Background: a large gear turns the three screws of a robot's lift. It runs round a fixed hub, which hangs under the lift's carrier plate and also houses a camera that looks up. Heights are from the carrier's underside.

The hub has to
- centre itself in the carrier's 150 mm opening and take eight M5 screws that come from above on a 168 mm circle;
- hold the inner ring of a thin bearing, 100 x 125 x 13, between 10 and 23 mm below;
- carry a plate on four M4 on a 132 circle, 11 mm above. A camera 54 mm square hangs 38 mm down from this plate, with its plug below;
- offer two M4 threads at its lower end, 39 mm below, for a cable bracket;
- withstand 1 kN sideways from the gear.

We need 300 a year.

Centring is the whole job, and every surface that does it is round, so I turn the hub from 6061 tube. A 149.9 mm spigot enters the carrier's opening, and a flange 184 across and 7 thick bears on its underside, with the eight M5 threads in it.

Below, a 100 mm seat takes the bearing. Its upper face stops against a 106 mm shoulder, which touches only the inner ring. A standard 100 mm circlip in a 96.5 groove holds it from below, so the gear can be fitted to the hub on the bench. The side load of 1 kN is small for a ring with an 8 mm wall.

The bore is 84 mm: the camera's 54 mm square is 76 across its corners and passes with room for its lead. The tube's thick upper end gives the camera plate's M4 threads 9 mm of depth, and the foot has two more for the cable bracket.

The part in build123d (millimetres):

```python
"""Gear hub."""

import math
from build123d import *

CARRIER_Z = 184
EYE_D = 150
WELL_CIRCLE = 168
CARRIER_THREAD = 9
SUN_BEARING = (100, 125, 13)
SUN_BEARING_Z = 161
HUB_FOOT = 145
HUB_TOP = 195
HUB_BORE = 84
HUB_FLANGE_T = 7
CAMERA_PLATE_CIRCLE = 132
FIT = 0.05
PITCH = {3: 0.5, 4: 0.7, 5: 0.8, 6: 1, 8: 1.25, 10: 1.5, 12: 1.75}
CUT = Mode.SUBTRACT
GEAR_HUB = (HUB_FOOT - CARRIER_Z, SUN_BEARING[0], SUN_BEARING_Z + SUN_BEARING[2] - CARRIER_Z, 106, -HUB_FLANGE_T, 184, 0, EYE_D - 2 * FIT, HUB_TOP - CARRIER_Z), (HUB_FOOT - CARRIER_Z, HUB_BORE, HUB_TOP - CARRIER_Z)
HUB_GROOVE = (96.5, 3.15)


def polar(r, angle):
    return r * math.cos(math.radians(angle)), r * math.sin(math.radians(angle))


def ring_of(circle, count, first=0):
    return [polar(circle / 2, first + 360 * k / count) for k in range(count)]


def both_sides(half):
    return [*half, *((x, -y) for x, y in half[::-1])]


def shoulders(row, hollow=False, edge=0.5):
    """The points (r, z) of a turned surface, with a lead-in chamfer on each edge."""
    way, zs, rs, points = -1 if hollow else 1, row[::2], [d / 2 for d in row[1::2]], []
    for k, r in enumerate(rs):
        before, after = (min(edge, way * (r - rs[j]) / 2) if 0 <= j < len(rs) else edge for j in (k - 1, k + 1))
        points += [(r - way * before, zs[k]), (r, zs[k] + before)] if before > 0 else [(r, zs[k])]
        points += [(r, zs[k + 1] - after), (r - way * after, zs[k + 1])] if after > 0 else [(r, zs[k + 1])]
    return points


def upright(points):
    with BuildSketch(Plane.XZ) as sketch:
        with BuildLine():
            Polyline(*points, close=True)
        make_face()
    return sketch.sketch


def half_section(outside, bore=None, edge=0.5):
    return upright(shoulders(outside, edge=edge) + (shoulders(bore, True, edge) if bore else [(0, outside[0]), (0, outside[-1])])[::-1])


def bores(points, d, z0, z1, point=False):
    """Cuts a hole from z0 to z1 at each point of the piece being built; point: it ends in the drill's cone."""
    way = 1 if z1 > z0 else -1
    with BuildPart() as drill:
        revolve(upright([(0, z0), (d / 2, z0), (d / 2, z1), (0, z1 + way * 0.182 * d * point)]), Axis.Z)
    with Locations(*points):
        add(drill.part, mode=CUT)


def tapped(points, m, z, depth):
    """Blind threads from the face at z; depth is negative downward."""
    bores(points, m, z, z + depth)
    bores(points, {8: 6.8}.get(m, m - PITCH[m]), z, z + depth + math.copysign(2.5 * PITCH[m], depth), point=True)


WELL_SCREWS = ring_of(WELL_CIRCLE, 8, 30)
HANGER_FEET = both_sides([polar((HUB_BORE + SUN_BEARING[0]) / 4, 135)])
HUB_CLIP_Z = SUN_BEARING_Z - CARRIER_Z

with BuildPart() as hub:
    revolve(half_section(*GEAR_HUB), Axis.Z)
    revolve(upright([(HUB_GROOVE[0] / 2, HUB_CLIP_Z - HUB_GROOVE[1]), (55, HUB_CLIP_Z - HUB_GROOVE[1]), (55, HUB_CLIP_Z), (HUB_GROOVE[0] / 2, HUB_CLIP_Z)]), Axis.Z, mode=CUT)
    bores(WELL_SCREWS, 5, -HUB_FLANGE_T, 0)
    tapped(HANGER_FEET, 4, HUB_FOOT - CARRIER_Z, CARRIER_THREAD)
    tapped(ring_of(CAMERA_PLATE_CIRCLE, 4, 45), 4, HUB_TOP - CARRIER_Z, -CARRIER_THREAD)

result = hub.part
```
